- Sealed lower chassis of a robotic mower, hosed down; 20,000 a year.
- Datum: ground under the drive axle; x left, y aft, z up, mm.
- Lid: at z 122.
- Motor flanges: x ±86, axis y 0, z 90; spigot 40.7, screws y ±26, z 90 ±15.
- Cutter cup, 52 round, rises through it at y −113; bellows neck 58.6. Guard below, radius 85 and forward to y −211, rises to z 74, its middle to z 81.
- Guide rods, 6 round: (±58, −141), feet z 76.5; the cup may swell sideways.
- Height cam: (0, −168.5), underside z 102, bore 14.9; 4 N m against end stops at radius 30.
- Caster holder: (0, −290), barrel 15.7, z 79.5 to 105; screws x ±36.
- Battery, 98 × 24 × 72: enters from below at y −224.
- Battery socket, 8.5 × 11.8: snaps in from above, beside the pack, at (−59, −224).
- Battery door, with a foam gasket: closes on a collar that ends at z 83; six screws, x 0 and ±48, y −202 and −246.
- Cover mounts, neck 22 × 3: (±100, −160), (±100, 67).
- Main board: centre (0, 65), z 68.
- Nose board: centre (0, −267), z 120.
- Detent ball under the cam, 5 round: (0, −184.5), its spring's foot z 86.1.
- Charge posts, 5 round, aft: x ±13, z 110.

Drives, caster, cam, rods and lid all locate on this one piece, so it is a single ABS moulding, parted at the rim, with 3 mm walls and 1.5° of draft. Slides form the motor pads and the seats of the charge posts.

The floor steps. Behind the cutter it lies at z 52, which makes room for motors and main board. In front a deck at z 98 clears the rising guard.

The rim carries a groove 3.8 wide and 2.5 deep for a seal. Sixteen screw bosses stand outside it on webbed ears, so no screw hole pierces the sealed space.

The left rod has a round seat. The right one has a slot with 0.5 mm each way for the cup's swelling.

The cam turns on a 14.6 mm spigot. Its stops take 4 N m / 0.030 m = 133 N. Each is 10 mm long in the direction of the push and only 5 mm tall, so bending stays near 5 N/mm².

The caster's tower is closed at its top, which keeps water out without another seal.

The part in build123d (millimetres):

```python
"""Chassis tub."""

import functools
import math
from build123d import *

KNOB_Y = -168.5
HEIGHT_STEP, HEIGHT_MARKS = 36, 7  # degrees between the marks for 20 to 50 mm
AXLE_Z = 90
DRAFT = 0.6  # degrees, on pilot holes and on some of the bosses and cores
PILOT = 2.8
BOSS = 7.4
PILOT_S = 2.3
BOSS_S = 6.2
GASKET_GAP = 1.2


def sides(*points):
    return [(s * x, y) for x, y in points for s in (1, -1)]


TUB = [(76, 114, 20), (76, -215, 100), (44, -301, 25)]
TUB_WALL, FLOOR_Z, DECK_Z, RIM_Z, RIM_T, RIM_OUT = 3, 52, 98, 122, 5, 5.5
DECK_TOP = DECK_Z + TUB_WALL
GROOVE = (0.7, -3.1)
GROOVE_DEPTH = 2.5
RIM_EARS = [(52, 114, 90), (76, 90, 0), (76, 44, 0), (76, -44, 0), (76, -122, 0), (76, -195, 0), (60, -258, -20.4), (17, -301, -90)]  # x, y on the tub's outline, and the way out
EAR, EAR_T, EAR_REACH, EAR_BOSS = [(3.5, -11, 0), (12.5, -5, 4), (12.5, 5, 4), (3.5, 11, 0)], 3, 7.5, (8.6, 12)
RIM_SCREWS = sides(*((x + EAR_REACH * math.cos(math.radians(a)), y + EAR_REACH * math.sin(math.radians(a))) for x, y, a in RIM_EARS))
MOUNTS = sides((100, -160), (100, 67))
MOUNT_HOLE = 22
BATTERY = (98, 24, 72)
BATTERY_Y = -224
BATTERY_PLAY = 0.7
BAY, BAY_Z, BAY_WALL, BAY_TOP = (131, 27, 8, 0, BATTERY_Y), 83, 2.5, 128  # its mouth leaves 16 at each end of the pack, for a finger and for the plug
BATTERY_SOCKET = (-59, BATTERY_Y)
DOOR_SCREWS = [(x, BATTERY_Y + s * 22) for x in (-48, 0, 48) for s in (1, -1)]
PAD_X, PAD_BORE, PAD_SCREWS = 86, 41, sides((26, 15), (26, -15))
LEAD_IN = 0.4
CUTTER_Y = -113
CUP_D = 52
GUARD_R = 85
COLLAR_Z = 91
COLLAR_D = 58.6
RODS = sides((58, -141))
ROD_D = 6
ROD_Z = 76.5
ROD_SEAT = (3.5, 4.5)
ROD_SLOT = 0.5  # the right rod's freedom along x, each way
WELL_D = 13.6
KNOB_TURN = HEIGHT_STEP * (HEIGHT_MARKS - 1)
CAM_Z = 102
CAM_R = 27
LUG_ANGLE = 18
LUG_W = 9
SPIGOT_TOP = 126
DETENT_R = 16
BALL_D = 5
DETENT_SEAT = 86.1
CASTER_Y = -290
BUSH_Z = (76, 105)
HOLDER_T, HOLDER_SCREWS, TOWER_D, TOWER_BORE, TOWER_TOP = 3.5, sides((36, 0)), 20, 15.9, 118.5
MAIN_AT = (0, 65, 68)
MAIN_HOLES = sides((18, -35), (62, 0), (48, 34))
NOSE_AT = (0, -267, 120)
NOSE_HOLES = sides((28, -11))
POWER_PLUG = (8.5, 11.8, 10.9, 16.5)
CUTTER_CLIP, WALL_CLIPS, WALL_LEAD_X = (-24, -42), (-95, -180), 69.9
SOCKET_Y = 122
CONTACT_SCREW = (13, 110)
SOCKET_FLOOR = SOCKET_Y + 2.5
POST_D = 5
POST_L = 15


def tan(degrees):
    return math.tan(math.radians(degrees))


def both(half):
    """The whole outline from its left half."""
    return [*half, *((-x, y, r) for x, y, r in reversed(half) if x)]


def oblong(w, h, r, x=0, y=0):
    return [(x + a * w / 2, y + b * h / 2, r) for a, b in ((1, -1), (1, 1), (-1, 1), (-1, -1))]


def trios(items):
    return zip([items[-1], *items[:-1]], items, [*items[1:], items[0]])


def outline(corners, inset=0.0, z=0.0, plane=Plane.XY):
    """A wire of lines and arcs, set in by inset."""
    corners = [b for a, b, c in trios(corners) if abs((b[0] - a[0]) * (c[1] - b[1]) - (b[1] - a[1]) * (c[0] - b[0])) > 1e-6]
    turn = math.copysign(1, sum(b[0] * c[1] - c[0] * b[1] for _, b, c in trios(corners)))
    bends = []
    for a, b, c in trios(corners):
        at = Vector(b[0], b[1], z)
        u, v = (Vector(a[0], a[1], z) - at).normalized(), (Vector(c[0], c[1], z) - at).normalized()
        half, middle, convex = math.acos(u.dot(v)) / 2, (u + v).normalized(), -turn * math.copysign(1, u.cross(v).Z)
        at += middle * (convex * inset / math.sin(half))
        r = b[2] and max(b[2] - convex * inset, 0.4)
        bends.append([at + u * (r / math.tan(half)), at + middle * (r / math.sin(half) - r), at + v * (r / math.tan(half))])
    edges = []
    for _, bend, following in trios([[plane.from_local_coords(p) for p in bend] for bend in bends]):
        if (bend[0] - bend[2]).length > 1e-6:
            edges.append(Edge.make_three_point_arc(*bend))
        edges.append(Edge.make_line(bend[2], following[0]))
    return Wire(edges)


def stack(corners, *levels, plane=Plane.XY):
    """An outline carried through levels (z, inset)."""
    return Solid.make_loft([outline(corners, inset, z, plane) for z, inset in levels], ruled=True)


def drafted(corners, z0, z1, draft=1.0, inset=0.0, plane=Plane.XY):
    """An outline that narrows from z0 to z1 by the draft."""
    return stack(corners, (z0, inset), (z1, inset + abs(z1 - z0) * tan(draft)), plane=plane)


def pair(shape):
    """A shape on the left, and its twin on the right."""
    return [shape, shape.mirror(Plane.YZ)]


def rod(d, z0, z1, x=0.0, y=0.0, draft=0.0):
    """A round of diameter d at z0 that narrows toward z1 by the draft."""
    plane, h = Plane((x, y, z0), x_dir=(1, 0, 0), z_dir=(0, 0, z1 - z0)), abs(z1 - z0)
    return Solid.make_cone(d / 2, d / 2 - h * tan(draft), h, plane) if draft else Solid.make_cylinder(d / 2, h, plane)


def turned(profile, x=0.0, y=0.0):
    """A profile (r, z) revolved about the upright through x, y."""
    return Solid.revolve(Face(Wire.make_polygon([(x + r, y, z) for r, z in profile])), 360, Axis((x, y, 0), (0, 0, 1)))


ACROSS = Plane((0, 0, 0), x_dir=(-1, 0, 0), z_dir=(0, 1, 0))  # outlines (x, z), carried along y


def holes(points, d, z0, z1, draft=0.0):
    return [rod(d, z0, z1, x, y, draft) for x, y in points]


def pilots(points, z0, z1, d=PILOT):
    """Cored holes from their mouths at z0."""
    return holes(points, d + 0.1, z0, z1, DRAFT)


def tubes(points, z0, z1, d=BOSS, bore=PILOT):
    """Screw bosses from their mouths at z0."""
    return [boss - hole for boss, hole in zip(holes(points, d, z0, z1, -DRAFT), pilots(points, z0, z1, bore))]


def on(at, points):
    return [(at[0] + x, at[1] + y) for x, y in points]


def band(corners, inner, outer, z0, z1, draft=0.0):
    return drafted(corners, z0, z1, draft, outer) - drafted(corners, z0, z1, -draft, inner)


def rib(x0, x1, y0, y1, z0, z1):
    """A rib that thins from its root at z0."""
    return drafted(oblong(x1 - x0, y1 - y0, 0, (x0 + x1) / 2, (y0 + y1) / 2), z0, z1, 0.5)


def chamfered(d, z0, z1, lead, x=0.0, y=0.0):
    """A bore with a lead-in at its mouth z0."""
    return turned([(0, z0), (d / 2 + lead, z0), (d / 2, z0 + math.copysign(lead, z1 - z0)), (d / 2, z1), (0, z1)], x, y)


@functools.cache
def tub_body(t):
    with BuildPart() as body:
        add(drafted(both(TUB), RIM_Z + t, FLOOR_Z + t, 1.5, t - t * tan(1.5)))
        add(rod(2 * (GUARD_R + 3 + t), 40, DECK_Z + t, 0, CUTTER_Y, 1.5), mode=Mode.SUBTRACT)
        add(drafted(oblong(200, 280, 0, 0, -190), 40, DECK_Z + t, 1.5, -t), mode=Mode.SUBTRACT)
    return body.part.solid()


AXLE = Plane((0, 0, AXLE_Z), x_dir=(0, 1, 0), z_dir=(1, 0, 0))  # z runs out along the left axle


def side_holes():
    """The left motor's opening and pilot holes."""
    return [AXLE * s for s in (rod(PAD_BORE + 0.1, PAD_X, 70, draft=DRAFT), *pilots(PAD_SCREWS, PAD_X, 75.5))]


def tail_holes():
    return [ACROSS * hole for hole in holes(sides(CONTACT_SCREW), POST_D - 0.08, SOCKET_FLOOR - POST_L, SOCKET_Y + 1)]


def at_ears(*shapes):
    """Shapes drawn along +x from the tub's outline, at each of the rim's screws."""
    return [twin for x, y, a in RIM_EARS for shape in shapes for twin in pair(Pos(x, y) * shape.rotate(Axis.Z, a))]


def battery_shaft(t):
    """What guides the pack above the deck; it is narrowest at its top."""
    return drafted(oblong(*BATTERY[:2], 3, 0, BATTERY_Y), BAY_TOP, DECK_Z - 1 + t, -DRAFT, -BATTERY_PLAY - t)


def battery_mouth():
    return drafted(oblong(*BAY), DECK_Z, BAY_Z - 1, -0.5)


def rod_seats(z0, z1, lead):
    """From their mouths at z0. The left rod locates the carrier; the right one stands in a slot, so that the cup can swell without binding."""
    d, (left, right) = ROD_D + 0.1, RODS
    slot = oblong(d + 2 * ROD_SLOT, d, ROD_D / 2, *right)
    return [chamfered(d, z0, z1, lead, *left), stack(slot, (z0, -lead), (z0 + math.copysign(lead, z1 - z0), 0), (z1, 0))]


detent, tower_foot, holder_screws = (0, KNOB_Y - DETENT_R), BUSH_Z[0] + HOLDER_T, on((0, CASTER_Y), HOLDER_SCREWS)
(boss_d, boss_l), well_z = EAR_BOSS, ROD_Z + ROD_SEAT[0]
with BuildPart() as tub:
    add(tub_body(0))
    add(drafted(both(TUB), RIM_Z, RIM_Z - RIM_T, 1, -RIM_OUT))
    # each of the lid's screws has a boss under an ear of the rim, and a web to the wall
    add(at_ears(drafted(EAR, RIM_Z, RIM_Z - EAR_T, 1), rod(boss_d, RIM_Z, RIM_Z - boss_l, EAR_REACH, 0, 1.5), rib(-1.5, EAR_REACH, -1.1, 1.1, RIM_Z - 1, RIM_Z - boss_l + 0.5)))
    for x, y in MOUNTS:  # outriggers with two gussets each
        s = math.copysign(1, x)
        add(drafted([(s * 79, y - 17.5, 0), (x + s * 16, y - 17.5, 14), (x + s * 16, y + 17.5, 14), (s * 79, y + 17.5, 0)], RIM_Z - EAR_T, RIM_Z, 0))
        brace = [(-s * 74, RIM_Z - 2, 0), (-s * 74, RIM_Z - 20, 0), (-x - s * 4, RIM_Z - 2, 0)]
        add([stack(brace, (y + k - 1.1, 0), (y + k + 1.1, 0), plane=ACROSS) & rib(-120, 120, y + k - 1, y + k + 1, RIM_Z - 2, RIM_Z - 21) for k in (-15.3, 15.3)])
    pad = [rod(PAD_BORE + 6.6, 74, PAD_X - GASKET_GAP, draft=0.5), *(rod(8, 74, PAD_X, x, y, 0.5) for x, y in PAD_SCREWS)]
    add([s for p in pad for s in pair(AXLE * p)])
    add([ACROSS * rod(2 * POST_D, 112, SOCKET_Y, x, z, 0.5) for x, z in sides(CONTACT_SCREW)])
    add(tub_body(TUB_WALL), mode=Mode.SUBTRACT)
    add(band(both(TUB), *GROOVE, RIM_Z - GROOVE_DEPTH, RIM_Z), mode=Mode.SUBTRACT)
    # under the deck: the cutter's collar, the wells of its guides with the rods' seats, and the detent's pocket
    add([rod(COLLAR_D + 0.2, DECK_Z + 1, COLLAR_Z, 0, CUTTER_Y, 0.5), rod(10, DECK_Z + 1, DETENT_SEAT - 2.5, *detent, 0.5)])
    add([*holes(RODS, WELL_D + 5, well_z - 2.3, DECK_Z + 1, -1), *holes(RODS, ROD_D + 4.6, well_z - 1, ROD_Z - 2, 1)])
    # the caster's tower, closed at the top, with the bosses of its holder
    add([rod(TOWER_D, DECK_Z + 1, z, 0, CASTER_Y, 0.5) for z in (tower_foot, TOWER_TOP)])
    add(holes(holder_screws, 8, DECK_Z + 1, tower_foot, DRAFT))
    add([Pos(0, CASTER_Y) * rib(8, reach, -1.1, 1.1, DECK_Z + 1, tower_foot + 2).rotate(Axis.Z, a) for a, reach in ((0, 33), (90, 22), (180, 33))])
    # the battery's bay: a shaft above the deck, and under it a collar that presses into the door's gasket
    add([battery_shaft(BAY_WALL), drafted(oblong(*BAY), BAY_Z, DECK_Z + 1, -0.5, -BAY_WALL), *holes(DOOR_SCREWS, BOSS, BAY_Z, DECK_Z + 1, -DRAFT)])
    add([rib(x - 1, x + 1, *sorted((y, BATTERY_Y)), DECK_Z + 1, BAY_Z + 1) for x, y in DOOR_SCREWS])
    add([battery_shaft(0), battery_mouth(), *pilots(DOOR_SCREWS, BAY_Z, DECK_Z - 1)], mode=Mode.SUBTRACT)
    add(drafted(oblong(POWER_PLUG[0] + 0.2, POWER_PLUG[1] + 0.2, 0, *BATTERY_SOCKET), DECK_Z, DECK_TOP, 0), mode=Mode.SUBTRACT)
    # on the deck: the cam's seat and the spigot that holds it upright, the knob's stops, posts and cable clips
    add([rod(20, DECK_Z + 1, CAM_Z, 0, KNOB_Y), rod(14.6, DECK_Z + 1, SPIGOT_TOP, 0, KNOB_Y, 0.5), rod(9, DECK_Z + 1, CAM_Z - 0.3, *detent)])
    add(rod(8.6, DECK_Z, SPIGOT_TOP - TUB_WALL, 0, KNOB_Y, DRAFT), mode=Mode.SUBTRACT)
    for angle, way in ((LUG_ANGLE, 1), (LUG_ANGLE - KNOB_TURN, -1)):
        add(Pos(0, KNOB_Y) * rib(CAM_R + 1, CAM_R + 5, way * (LUG_W / 2 + 5) - 5, way * (LUG_W / 2 + 5) + 5, DECK_Z + 1, CAM_Z + 4).rotate(Axis.Z, angle))
    add([*tubes(on(NOSE_AT, NOSE_HOLES), NOSE_AT[2], DECK_TOP, BOSS_S, PILOT_S), *tubes(on(MAIN_AT, MAIN_HOLES), MAIN_AT[2], FLOOR_Z + TUB_WALL, BOSS_S, PILOT_S)])
    clips = [*on(CUTTER_CLIP, sides((2.7, 0))), *sides(*((WALL_LEAD_X - 3.2, y) for y in WALL_CLIPS))]
    add([rib(x - 1, x + 1, y - 3, y + 3, DECK_Z + 1, DECK_TOP + 9) for x, y in clips])
    add([rod(CUP_D + 0.7, COLLAR_Z - 1, DECK_TOP + 1, 0, CUTTER_Y, -0.5), rod(BALL_D + 0.3, CAM_Z, DETENT_SEAT, *detent, DRAFT)], mode=Mode.SUBTRACT)
    add([rod(TOWER_BORE, tower_foot, TOWER_TOP - 2, 0, CASTER_Y, 0.5), *pilots(holder_screws, tower_foot, DECK_Z - 1)], mode=Mode.SUBTRACT)
    add([*holes(RODS, WELL_D, well_z, DECK_TOP, -1), *rod_seats(well_z, ROD_Z, LEAD_IN)], mode=Mode.SUBTRACT)
    add([*pilots(RIM_SCREWS, RIM_Z, RIM_Z - boss_l), *holes(MOUNTS, MOUNT_HOLE, RIM_Z - EAR_T, RIM_Z)], mode=Mode.SUBTRACT)
    add([*(s for hole in side_holes() for s in pair(hole)), *tail_holes()], mode=Mode.SUBTRACT)

result = tub.part
```
